A hydraulic cylinder keeps its spare oil in the ring-shaped space between its inner tube and its barrel. This part floats there and parts the oil behind it from the gas in front.
- Barrel bore 90 mm, honed steel. Tube 72.8 mm outside, ground steel.
- Travel is 320 mm for each full stroke of the cylinder.
- Gas pressure falls to 1.1 bar, which pushes with only about 250 N. The ring must never jam or drag near that.
- Highest pressure 8 bar, nearly equal on both sides. Oil from 5 to 70 °C.
- A weld runs round the tube 13 mm ahead of the rear stop and stands up to 2 mm proud. No seal may reach it.
- Length at most 60 mm, so that enough oil fits.
- Yearly need: 300.

Pressure is nearly balanced, so strength hardly matters and the ring can be aluminium, turned from tube in one chucking, parted off and faced. Aluminium outgrows steel by about 12 × 10⁻⁶ × 50 K × 90 mm = 0.05 mm at 70 °C. The grooves for the guide bands are therefore cut to leave 0.15 mm of play in the barrel.

Two 10 mm bands, 21 mm apart, keep the 44 mm long ring from tilting. The metal stands 0.4 mm clear of both steel surfaces. Each side has one 3.2 mm groove for a PTFE glide ring on an O-ring, chosen for low drag. The grooves are staggered, and the thinnest wall between grooves is 3.4 mm.

The rear 20 mm is bored out to 78 mm. This skirt stands 2.6 mm off the tube and so passes over the weld, and the sealing land ends 7 mm short of it.

The model, in CadQuery:

```python
"""Compensator ring. z = 0 is its front face, on the gas side, and Z runs toward the rear stop."""

import cadquery as cq

tube_stock, barrel_bore = 73, 90  # the reservoir lies between these
tube_d = tube_stock - 0.2
band_width = 10
band_thickness = 1.5
ring_len = 44
ring_land = 24
ring_skirt = 78
ring_play = 0.8
ring_band_play = 0.15  # the aluminium ring grows more than the barrel as the oil warms

# grooves: z, width, d
ring_bands = [(z, band_width + 0.2, barrel_bore - ring_band_play - 2 * band_thickness) for z in (3, 24)]
ring_outer_seal, ring_inner_seal = (17, 3.2, 82.5), (9, 3.2, 80)  # PTFE glide rings on O-rings, in housings of the light ISO 7425 series

ring = (
    cq.Workplane("XY")
    .circle((barrel_bore - ring_play) / 2)
    .circle((tube_d + ring_play) / 2)
    .extrude(ring_len)
    .faces(">Z")
    .workplane(origin=(0, 0, ring_len))
    .hole(ring_skirt, ring_len - ring_land)
)

# the rear edge of the land, then both ends
ring = ring.edges(cq.selectors.RadiusNthSelector(0)).edges(">Z").chamfer(1)
ring = ring.faces("<Z or >Z").edges().chamfer(1)

for z, width, d in [*ring_bands, ring_outer_seal]:
    ring = ring.cut(
        cq.Workplane("XY", origin=(0, 0, z))
        .circle(barrel_bore / 2)
        .circle(d / 2)
        .extrude(width)
    )

z, width, d = ring_inner_seal
ring = ring.cut(cq.Workplane("XY", origin=(0, 0, z)).circle(d / 2).extrude(width))

result = ring
```
